A rover's swing arm pivots on this part through 11 degrees, in mud and rain and without greasing. It mounts on the outer face of an 8 mm plate, which is the datum; the plate has a 20 mm bore and four countersunk M6 holes on a 35 mm circle. The arm's two dry bushes have a 25 mm bore with a 1.2 mm relief at the mouth, and their 35 mm flanges present thrust faces at 11.5 and 42.5 mm from the datum. An end washer with an M8 screw keeps the arm on. A sliding wheel at full bump bends the part by up to 210 N m. The yearly need is 240.

Dry bushes want a smooth journal that doesn't rust, so I turn it from 303 stainless. The journal is 24.95 mm. At its root 210 N m gives 210,000 / 1,525 mm³ = 138 MPa, against a yield of about 240 MPa. A 1.2 mm fillet there eases the corner and fits the bush's relief.

A 48 mm collar, 11.5 mm thick, sets the arm's distance and gives the inner bush its thrust face. Its four M6 threads go right through. They come out 14.5 to 20.5 mm from the axis, so the inner 3 mm of each lies under the bush's 35 mm flange, where a sharp mouth would scrape its dry lining. I therefore countersink each mouth on that face to 7 mm and have its edge polished smooth. The countersinks start 14 mm from the axis, just clear of the root's fillet, which ends at 13.7 mm. With the collar's edge as the heel, the most loaded screw sees about 3 kN. A 19.97 mm pilot enters the plate 7 mm and takes the shear.

The journal ends at 42.7 mm, so the washer clamps on steel and leaves the arm 0.2 mm of play. The M8 hole stops short of the root, which stays solid.

The model, in CadQuery:

```python
"""Stub axle."""

import cadquery as cq

PLAY = 0.05
PITCH = {3: 0.5, 4: 0.7, 5: 0.8, 6: 1, 8: 1.25, 16: 1.5, 18: 1}
STUB_TAP = 16
STUB_MOUTH = 7  # countersink of the M6 threads in the thrust face; its edge is polished, to spare the bush's lining
TUB_W = 238
SIDE_T = 8
ARM_X, ARM_W = 140, 28
BUSH_D = 25
BUSH_T = 1.5
STUB_COLLAR, STUB_PILOT, STUB_PCD, STUB_END_PLAY, STUB_FILLET = 48, 20, 35, 0.2, 1.2
STUB_COLLAR_L = ARM_X - BUSH_T - TUB_W / 2 - SIDE_T
STUB_L = STUB_COLLAR_L + ARM_W + 2 * BUSH_T + STUB_END_PLAY


def drill_depth(d, depth):
    """The tap drill goes three pitches past the thread."""
    return depth + 3 * PITCH[d]


def stub_profile():
    pilot, collar, journal = (STUB_PILOT - 0.03) / 2, STUB_COLLAR / 2, (BUSH_D - PLAY) / 2
    return [(pilot - 0.5, 1 - SIDE_T), (pilot, 1.5 - SIDE_T), (pilot, 0), (collar - 0.5, 0), (collar, 0.5), (collar, STUB_COLLAR_L - 0.5), (collar - 0.5, STUB_COLLAR_L),
            (journal, STUB_COLLAR_L), (journal, STUB_L - 1), (journal - 0.5, STUB_L)]


def solid_round(profile):
    """A round body about z from its (radius, z) section."""
    points = [(0, profile[0][1]), *profile, (0, profile[-1][1])]
    return cq.Workplane("XZ").polyline(points).close().revolve(360, (0, 0, 0), (0, 1, 0))


thrust_face = cq.Workplane("XY", origin=(0, 0, STUB_COLLAR_L))
journal_end = cq.Workplane("XY", origin=(0, 0, STUB_L))
journal_root = cq.selectors.BoxSelector(
    (-BUSH_D / 2 - 1, -BUSH_D / 2 - 1, STUB_COLLAR_L - 0.1),
    (BUSH_D / 2 + 1, BUSH_D / 2 + 1, STUB_COLLAR_L + 0.1),
    boundingbox=True,
)

axle = solid_round(stub_profile()).edges(journal_root).fillet(STUB_FILLET)
axle = (
    axle.copyWorkplane(thrust_face)
    .polarArray(STUB_PCD / 2, 45, 360, 4)
    .cskHole(6, STUB_MOUTH, 90)
)
# A blind tapped hole: the thread at its major diameter, then the tap drill's hole.
axle = axle.copyWorkplane(journal_end).hole(8, STUB_TAP)
axle = axle.copyWorkplane(journal_end).hole(8 - PITCH[8], drill_depth(8, STUB_TAP))

result = axle
```
